- Keeps splashes out of a screwed seam in a robot's arm (IP54).
- It lies between the flat end of a spigot, Ø97.9 outside and Ø82 inside, and the floor of a Ø98 socket. The gap is 0.5 mm once the seam is closed.
- Two 4 mm dowels cross the gap on a 90 mm circle, at 0° and 150°.
- Wires run through the middle and must not rub on it.
- It must not hold the seam open: metal has to meet metal at the spigot's shoulder.
- 1,000 a year; replaced whenever the seam is opened.

The seam closes on metal, so the seal must give way easily. Closed-cell foam, 0.8 mm thick, is squeezed to 0.5 mm, by 38 %, and needs little force. An O-ring would need a groove in a wall that already holds dowels.

The ring is Ø97 outside, 0.5 mm clear of the socket's wall, so it drops in without folding. Its Ø83 hole stays 0.5 mm back from the spigot's bore and away from the wires. That leaves a 7 mm wide band.

Two 4 mm holes fit over the dowels. They hold the gasket in place while the seam is put together, and at 0° and 150° they show a fitter which way round it goes. Cutting from sheet needs only a simple knife, and a spare costs little.

The model, in FreeCAD:

```python
"""Upper arm gasket. Lies between a spigot's end and the floor of a tube's flange."""

from math import cos, radians, sin
import FreeCAD as App
import Part
from FreeCAD import Vector

SEAM_GASKET = 0.8


class Large:
    """J1 to J3."""
    spigot_d, spigot_bore = 98, 82
    link_dowel, link_dowel_angles = 4, (0, 150)  # a link goes on one way only


def polar(r, angle, z=0):
    return Vector(r * cos(radians(angle)), r * sin(radians(angle)), z)


def rod(d, z0, z1, at=Vector(0, 0, 0)):
    return Part.makeCylinder(d / 2, z1 - z0, at + Vector(0, 0, z0))


def on_circle(pcd, angles):
    return [polar(pcd / 2, a) for a in angles]


def link_dowels(s):
    return on_circle((s.spigot_d + s.spigot_bore) / 2, s.link_dowel_angles)


s = Large

part = rod(s.spigot_d - 1, 0, SEAM_GASKET)
part = part.cut(rod(s.spigot_bore + 1, 0, SEAM_GASKET))
for at in link_dowels(s):
    part = part.cut(rod(s.link_dowel, 0, SEAM_GASKET, at))

result = part
Part.show(result)
```
